Design the shaft of a step motor that also carries an encoder. Stations count from the flange face, positive to the rear.

- Customer's end: 8 mm, at least 20 mm long, with a flat for a set screw. Belt pull 100 N at −20; torque 2.4 N m.
- Two 608 bearings, pressed on, at 4 to 11 and 76 to 83. Their inner rings want a 10 mm shoulder and are 12.5 mm across.
- Rotor: steel cores of 10.5 mm bore with ring magnets between them, from 13.5 to 73.5, pressed on from the front. The magnets are axial, so the shaft mustn't carry their flux.
- Behind the rear bearing it passes a 9 mm hole.
- Encoder hub: 5 mm bore, 6.5 mm long, front face at 89.5, slid up to 0.6 mm either way and locked by an M3 set screw 3.5 mm behind that face. Nothing may reach beyond 97.

Speed up to 50 rev/s; 6,000 a year.

The flux condition picks the material: austenitic stainless steel 303 is hardly magnetic, and it turns well. The shaft is turned from bar, milled for two flats and ground between centres. For that both ends have 60° centre holes, opened to 2.12 mm, with a 1 mm pilot that ends 2.3 mm deep. A plain 90° cone, 1.2 mm wide and 0.6 mm deep, wouldn't serve: a 60° centre needs 1.04 mm below such a rim, so it would stand on its point. The stub's 4.38 mm end face has room for the hole, with 0.95 mm left beside the flat.

The belt bends it most at the front bearing's centre: 100 × 27.5 = 2,750 N mm on an 8 mm section gives 55 MPa, which is low for this steel.

Diameters step so that everything slides on from its own end. The front journal is 8 k5, then a 10 mm shoulder rises as a cone to 10.53 mm, which leads the cores on and grips them by 0.03 mm. A 12 mm collar stops them at 73.5 and backs the rear bearing without overlapping its outer ring.

Behind the rear journal a 7 mm neck passes the bell. The 4.98 mm encoder stub begins at 88.9, which gives the hub its 0.6 mm of forward travel, and a 5 mm flat takes the set screw. The output end is 8 g6, 24 mm long, with a 20 mm flat at 7.5 mm height.

The part in CadQuery (millimetres):

```python
"""Shaft."""

import cadquery as cq

FRONT_L = 11
SHEET = 0.5  # lamination
STATOR_SHEETS = 130  # on average: each stack is gauged to its length within half a sheet
STACK_L = STATOR_SHEETS * SHEET
REAR_L = 12.5
REAR_Y = FRONT_L + STACK_L
BARRIER_Y = REAR_Y + REAR_L
BREAK = 0.3  # lead-in chamfers
BEARING_W = 7
FRONT_BEARING_Y = FRONT_L - BEARING_W
CORE_SHEETS, MAGNET_SETS = 17, 3
CORE_L = CORE_SHEETS * SHEET
MAGNET_T = 2
SPACER_T = 1.5
SET_PITCH = 2 * CORE_L + MAGNET_T + SPACER_T
ROTOR_L = MAGNET_SETS * SET_PITCH - SPACER_T  # gauged within 0.3, glue included
ROTOR_Y = FRONT_L + (STACK_L - ROTOR_L) / 2  # 1 mm from each bell's spigot, and 0.7 at the worst
CORE_BORE = 10.5
SHAFT_D = 7.99  # 8 g6
SHAFT_OUT = 24
FLAT_L, FLAT_H = 20, 7.5
FLAT_ANGLE = 237  # the output's flat is cut toward +x here; turned by this angle in the motor, the shaft has its encoder flat facing up
TIP_CHAMFER = 0.6
CENTRE_D, CENTRE_PILOT_D, CENTRE_DEPTH = 2.12, 1, 2.3  # 60 degree centre holes for grinding; the pilot keeps the centre off its point
JOURNAL_D = 8.005
CORE_SEAT_D = CORE_BORE + 0.03
SHOULDER_D = 10  # what a 608 asks behind its inner ring
COLLAR_D = 12
NECK_D = 7
STUB_D = 4.98
STUB_FLAT_L, STUB_FLAT_H = 5, 4.5  # for the set screw
STUB_FLAT_ANGLE = 90 - FLAT_ANGLE
HUB_Y, HUB_SLIDE = BARRIER_Y + 1, 0.6  # the hub slides so far each way, which takes up the stator's length
STUB_Y = HUB_Y - HUB_SLIDE
ENCODER_HUB_L = 6.5
SHAFT_END_Y = HUB_Y + ENCODER_HUB_L


def section(points):
    """Half a section through the axis, as (r, z)."""
    return cq.Workplane("XZ").polyline(points).close()


def shaft_profile():
    """(diameter, z) from the output's tip to the encoder's end."""
    collar, journal = ROTOR_Y + ROTOR_L, REAR_Y + BEARING_W
    return [(SHAFT_D - 2 * TIP_CHAMFER, -SHAFT_OUT), (SHAFT_D, TIP_CHAMFER - SHAFT_OUT), (SHAFT_D, FRONT_BEARING_Y - 1), (JOURNAL_D, FRONT_BEARING_Y - 0.5), (JOURNAL_D, FRONT_L),
            (SHOULDER_D, FRONT_L), (CORE_SEAT_D, FRONT_L + 1), (CORE_SEAT_D, collar), (COLLAR_D, collar), (COLLAR_D, REAR_Y),
            (JOURNAL_D, REAR_Y), (JOURNAL_D, journal), (NECK_D, journal + 1), (NECK_D, STUB_Y), (STUB_D, STUB_Y), (STUB_D, SHAFT_END_Y - BREAK), (STUB_D - 2 * BREAK, SHAFT_END_Y)]


# (radius, depth) of a centre hole, from the drill's 120 degree point to the rim
centre = [(0, CENTRE_DEPTH), (CENTRE_PILOT_D / 2, CENTRE_DEPTH - CENTRE_PILOT_D / 2 / 3**0.5),
          (CENTRE_PILOT_D / 2, (CENTRE_D - CENTRE_PILOT_D) / 2 * 3**0.5), (CENTRE_D / 2, 0)]
shaft = section([*[(r, depth - SHAFT_OUT) for r, depth in centre], *[(d / 2, z) for d, z in shaft_profile()],
                 *[(r, SHAFT_END_Y - depth) for r, depth in centre[::-1]]]).revolve(360, (0, 0), (0, 1))
flat = (cq.Workplane("XY", origin=(FLAT_H - SHAFT_D / 2, 0, -SHAFT_OUT))
        .box(SHAFT_D, SHAFT_D, FLAT_L, centered=(False, True, False)))
stub_flat = (cq.Workplane("XY", origin=(STUB_FLAT_H - STUB_D / 2, 0, SHAFT_END_Y - STUB_FLAT_L))
             .box(STUB_D, STUB_D, STUB_FLAT_L, centered=(False, True, False))
             .rotate((0, 0, 0), (0, 0, 1), STUB_FLAT_ANGLE))

result = shaft.cut(flat).cut(stub_flat)
```
